A small smoked lid on a floor scrubber's hood swings up and over to lie open behind its hinge. This is the hinge's fixed half, on the ABS hood; 200 a year. Datum: the axis of the 3 mm steel pin, which is 60 mm long and lies across the machine, 6 mm above the hood. The hood rises 11° toward the rear and falls by about 2 mm at 30 mm to each side. The lid's own knuckle is 30 mm wide and 7.4 across, in the middle of the pin. The shut lid ends 8 mm ahead of the axis. Opened by 188°, its strap has a flat face 4 mm below the axis, also sloping up 11° to the rear, and must come to rest there. Someone may then press the lid's edge, 160 mm behind the pin, with 20 N.

The underside has to match a hood that curves both ways, and a bonded joint needs that fit. Sintered PA12 takes any shape without a mould, which suits 200 a year.

The bracket is a pad 60 mm wide and 39 long, with two knuckles at its front. Underneath it copies the hood, 0.1 mm off for the adhesive. On top it is cut flat where the open strap comes down, so the pad is also the lid's stop. That leaves it only about 2 mm thick in the middle, which is enough because it lies fully supported.

Pressing the open lid levers the pin up over the pad's rear edge, 34 mm behind it: 20 × (160 − 34) / 34 = 74 N. Two knuckles 14.6 mm long and 10 across share that. The gap between them is 30.8 mm, 0.8 more than the lid's knuckle, and the bore is 3.3 mm, so the pin slides in and is glued.

The model, in CadQuery:

```python
"""Hatch bracket, drawn where it stands on the machine: y runs to the rear, z up from the floor, and the pin's axis lies at y = 193, z = 1086."""

import math
import cadquery as cq

HALF = 310
ROOF_Y0, ROOF_STEP = -720, 80
ROOF = [(600, 604), (638, 622), (684, 640), (763, 659), (855, 671), (918, 680), (965, 692), (997, 708), (1014, 727),
        (1019, 750), (1038, 779), (1073, 822), (1091, 876), (1091, 936), (1072, 970), (1037, 975), (990, 970)]  # heights at the crown and at the flank
HATCH_PIN_Y, HATCH_PIN_Z, HATCH_OPENS = 193, 1086, 188


def polar(radius, degrees):
    return radius * math.cos(math.radians(degrees)), radius * math.sin(math.radians(degrees))


def roof_z(x, y):
    """The roof is arched across, and runs from nose to tail on a cubic B-spline with ROOF as its control points."""
    k, t = divmod((y - ROOF_Y0) / ROOF_STEP, 1)
    weights = ((1 - t) ** 3, 3 * t**3 - 6 * t * t + 4, -3 * t**3 + 3 * t * t + 3 * t + 1, t**3)
    return sum(w / 6 * (crown - (crown - flank) * (x / HALF) ** 2) for w, (crown, flank) in zip(weights, ROOF[int(k) - 1:]))


def roof_over(x, y, depth=0):
    """The point over (x, y) that lies depth under the roof."""
    u, v = x, y
    for _ in range(12):
        normal = cq.Vector(roof_z(u - 0.5, v) - roof_z(u + 0.5, v), roof_z(u, v - 0.5) - roof_z(u, v + 0.5), 1).normalized()
        point = cq.Vector(u, v, roof_z(u, v)) - normal * depth
        u, v = u + x - point.x, v + y - point.y
    return point


def under_roof(depth=0):
    grid = [[roof_over(x, y, depth) for x in range(-330, 331, 30)] for y in range(-610, 451, 20)]
    face = cq.Face.makeSplineApprox(grid, tol=0.03, minDeg=3, maxDeg=5)
    return cq.Solid.extrudeLinear(face, cq.Vector(0, 0, -1100))


STRAP_Y, STRAP_Z = polar(1, 109 - HATCH_OPENS)  # the strap face's normal when the hatch is open


def strap_z(y):
    """Height of the strap's face over y: open, it lies flat on the bracket."""
    return HATCH_PIN_Z + (4 - STRAP_Y * (y - HATCH_PIN_Y)) / STRAP_Z


front, rear = HATCH_PIN_Y - 5, HATCH_PIN_Y + 34

bracket = (
    cq.Workplane("YZ")
    .polyline([(front, HATCH_PIN_Z - 20), (rear, HATCH_PIN_Z - 20), (rear, strap_z(rear)), (front, strap_z(front))])
    .close()
    .extrude(30, both=True)
)

# lugs for the pin
for x in ((-30, -15.4), (15.4, 30)):
    lug = (
        cq.Workplane("YZ", origin=(x[0], 0, 0))
        .moveTo(HATCH_PIN_Y - 5, HATCH_PIN_Z - 12)
        .lineTo(HATCH_PIN_Y + 5, HATCH_PIN_Z - 12)
        .lineTo(HATCH_PIN_Y + 5, HATCH_PIN_Z)
        .threePointArc((HATCH_PIN_Y, HATCH_PIN_Z + 5), (HATCH_PIN_Y - 5, HATCH_PIN_Z))
        .close()
        .extrude(x[1] - x[0])
    )
    bracket = bracket.union(lug)

pin_hole = cq.Workplane("YZ", origin=(0, HATCH_PIN_Y, HATCH_PIN_Z)).circle(1.65).extrude(40, both=True)

result = bracket.cut(cq.Workplane(obj=under_roof(-0.1))).cut(pin_hole)
```
